This spar closes the rear of a drone's wing shell ahead of the aileron, one in each wing, 100 a year. It runs from the aircraft's middle to the winglet joint at 780 mm. Inside the pod, up to 136 mm out, its front face is bonded to a printed nylon web, which joins it to the other wing's spar. Its line lies 120 mm behind the datum of the wing section, where the room between the 1 mm polycarbonate skins is about 23 mm high at the root (148 mm out) and 18 to 19 mm further out. Between 136 and 160 mm it crosses a root rib, through which it is slid in from outboard over a 3 mm bridge. Ribs 3 mm thick cross it at 244, 350, 446.7 and 473.4 mm, each with a 6 mm bridge below; another ends against its front face at 625 mm.

A separate tube and front spar carry the wing's bending. The skins bring up to 1,060 Pa in a 3 g turn. The shell is bonded at 20 °C and sees −20 to 55 °C.

The spar is bonded to polycarbonate skins all the way from the root to the tip, so it should grow as they do. A stiff laminate would hold them back and load the glue. PC-ABS sheet grows much alike, and a laser cuts the long, slightly tapering outline from 3 mm stock without a tool.

Top and bottom edges are square-cut and set so that both faces clear the skins, with a thin line of adhesive. The laser chars them, so they are sanded bright before they are bonded. The spar is about 22 mm high at the root and 18 mm outboard.

Four notches, 3.2 mm wide and 6 mm deep, open downward. They halve the spar into the ribs and space these along the wing during assembly. From the middle to just outside the root a 3 mm step clears the root rib's bridge as the spar slides in.

Over the longest free bay, about 155 mm, a 100 mm wide strip of skin gives 0.32 N m. Even on the 3 × 12 mm left above a notch that is only about 4.4 MPa.

CAD program (CadQuery, mm):

```python
"""Rear spar. From the middle of the pod to the tip; its step meets the root rib, and its notches space the others along the tube.
Drawn flat: x runs out from the aircraft's middle, and y is the height above its feet, which is z in the wing's rows, where y runs aft"""

import math
import cadquery as cq

SKIN = 1.0
BOND = 0.19  # adhesive between a skin and what lies under it
LINER = SKIN + BOND
SEAM = 0.09  # half of a bonded butt seam
FIT = 0.1  # play of a bonded slot or socket, each side
LAP = 12
WEB = 3
EDGE = 1.4  # half the thickness of the wing's trailing edge
ROOT_X, BOOM_X, KINK_X, TIP_X, TRAIL_Y, CHORD_Z = 148, 460, 475, 780, 195, 363
WING = [(ROOT_X, -146, CHORD_Z, CHORD_Z, 48, 14), (KINK_X, -114, CHORD_Z, CHORD_Z, 35, 12), (TIP_X, -82, 378, 367, 33, 11)]
REAR_SPAR_Y = 120
HARD_POINT_W = 21.5
BOOM_FLOAT = 1.1
BOOM_RIB = (HARD_POINT_W + WEB) / 2 + BOOM_FLOAT
RIB_X = {"Root": ROOT_X, "Hatch": 244, "Middle": 350, "Inner boom": BOOM_X - BOOM_RIB, "Outer boom": BOOM_X + BOOM_RIB, "Aileron": 625}
ROOT_BRIDGE = 3
RIB_BRIDGE = 6  # what is left of a rib under each spar


def between(rows, at):
    """The row at that place, on the straight between its neighbours."""
    k = min(max(sum(r[0] <= at for r in rows), 1), len(rows) - 1)
    a, b = rows[k - 1], rows[k]
    return [u + (v - u) * (at - a[0]) / (b[0] - a[0]) for u, v in zip(a, b)]


def four_digit(s):
    """Thickness of a NACA four-digit section along its chord, 1 at its thickest."""
    return 2.969 * math.sqrt(s) - 1.26 * s - 3.516 * s ** 2 + 2.843 * s ** 3 - 1.036 * s ** 4


def flat_bottom(s):
    """Depth of the wing's underside along its chord, 1 at its deepest."""
    return 4.2 * math.sqrt(s) * (1 - s) ** 3


def flank(nose, tail, way, height, shape, edge, wall=0, last=1.0):
    """Points of one side of an aerofoil, from its nose to the share `last` of its chord, `wall` inside the surface."""
    nose, tail, way = cq.Vector(nose), cq.Vector(tail), cq.Vector(way)
    chord, points = (tail - nose).Length, []
    rise = lambda s: height * shape(s) + edge * s
    for k in range(15):
        s = last * (k / 14) ** 2
        lean = math.atan2(rise(s + 1e-6) - rise(s), 1e-6 * chord) if k else math.pi / 2
        back, down = (wall * math.sin(lean), wall * math.cos(lean)) if k < 14 else (0, wall / math.cos(lean))
        points.append(nose + (tail - nose) * (s + back / chord) + way * (rise(s) - down))
    return points


def wing_flank(row, side, wall=0, end=TRAIL_Y):
    x, y, z, trail_z, up, down = row
    return flank((x, y, z), (x, TRAIL_Y, trail_z), (0, 0, side), *((up, four_digit) if side > 0 else (down, flat_bottom)), EDGE, wall, (end - y) / (TRAIL_Y - y))


def wing_z(row, y, side, wall=0):
    return wing_flank(row, side, wall, y)[-1].z


def wing_at(x):
    return between(WING, x)


def spar_edge(x, y, thick, side):
    """Top or bottom of a square-cut spar that clears the skin with both its faces."""
    return side * min(side * wing_z(wing_at(max(x, ROOT_X)), y + way * thick / 2, side, LINER) for way in (1, -1))


def spar_outline(y, thick, places):
    return [*[(x, spar_edge(x, y, thick, 1) - FIT * (x < KINK_X)) for x in places], *[(x, spar_edge(x, y, thick, -1)) for x in places[::-1]]]


def outer_places(start, tip):
    return [start + (tip - start) * k / 6 for k in range(7)]  # the outer panel twists


spar = (
    cq.Workplane("XY")
    .polyline(spar_outline(REAR_SPAR_Y, WEB, [0.5, ROOT_X, *outer_places(KINK_X, TIP_X - SEAM)]))
    .close()
    .extrude(WEB)
)
for name, x in list(RIB_X.items())[:-1]:
    wide, deep, middle = (ROOT_X + LAP, ROOT_BRIDGE, (ROOT_X + LAP) / 2) if name == "Root" else (WEB, RIB_BRIDGE, x)
    notch = (
        cq.Workplane("XY")
        .moveTo(middle, spar_edge(x, REAR_SPAR_Y, WEB, -1))
        .rect(wide + 2 * FIT, 2 * deep)
        .extrude(WEB)
    )
    spar = spar.cut(notch)

result = spar
```
